At the top of the mast each lift belt turns round a pulley, which hangs in a yoke sawn from box section. Please design the fixed axle that holds the pulley there.

Positions are from the yoke's middle. The yoke is 70 wide outside with walls 8 thick; being rolled tube, its width varies by several tenths. The wall toward the robot's middle has a 25 bore, the other a 32 bore. The pulley has two 6305 bearings (25 x 62 x 17) side by side, from –17 to 17. A loose ring 10 long fills the space to the 25 bore's wall.

The belt pulls down with up to 3,000 N. The inner rings must be clamped firmly, yet the yoke's walls must not be drawn together. The axle goes in from the outer side, and a screw and washer can be reached on the inner side. 1,000 a year.

The tube's width can't be trusted, so the axle may be clamped to one wall only. It is turned from C45 with one step, tapped at the thin end and blackened.

The thin part, 24.98, passes through both bearings, the ring and the 25 bore. The step at 17 bears on the outer bearing's inner ring. An M8 screw in the thin end pulls the step, both rings and the loose ring against the inner wall. The axle ends 1.5 short of that wall's outer face, so the washer presses on the wall and not on the axle.

The thick part, 31.95, lies in the 32 bore. It carries load there but slides along it, so a wide or narrow tube changes nothing. It also lets the whole axle enter from that side.

Each bearing takes 1,500 N at 22.5 from its wall's middle. That gives 33,750 / 1,534 = 22 MPa in bending.

The part in CadQuery (millimetres):

```python
"""Tension axle."""

import cadquery as cq

PITCH = {3: 0.5, 4: 0.7, 5: 0.8, 6: 1.0, 8: 1.25, 10: 1.5, 12: 1.75}
TAP_DRILL = {3: 2.5, 4: 3.3, 5: 4.2, 6: 5.0, 8: 6.8, 10: 8.5, 12: 10.2}
LEAD_IN = 0.5
SLIP = 0.02
IDLER_BEARING = (25, 62, 17)
YOKE = (70, 140, 8)
IDLER_SHOULDER = 32


def blind_thread(body, face, size, depth):
    """Tapped hole, drilled three pitches deeper than its thread."""
    body = body.faces(face).workplane().hole(size, depth)
    return body.faces(face).workplane().hole(TAP_DRILL[size], depth + 3 * PITCH[size])


def make_tension_axle():
    """Its screw clamps both bearings and the spacer to the yoke's inner wall. The thick end floats in the other wall, so the tube's width doesn't count."""
    d, thick, half, shoulder = IDLER_BEARING[0] - SLIP, IDLER_SHOULDER - 0.05, YOKE[0] / 2, IDLER_BEARING[2]
    thick_end = (
        cq.Workplane("XY", origin=(0, 0, shoulder))
        .circle(thick / 2)
        .extrude(half - shoulder)
        .faces("<Z").edges().chamfer(0.3)
        .faces(">Z").edges().chamfer(LEAD_IN)
    )
    axle = (
        cq.Workplane("XY", origin=(0, 0, 1.5 - half))
        .circle(d / 2)
        .extrude(shoulder + half - 1.5)
        .faces("<Z").edges().chamfer(LEAD_IN)
        .union(thick_end)
    )
    return blind_thread(axle, "<Z", 8, 18)


result = make_tension_axle()
```
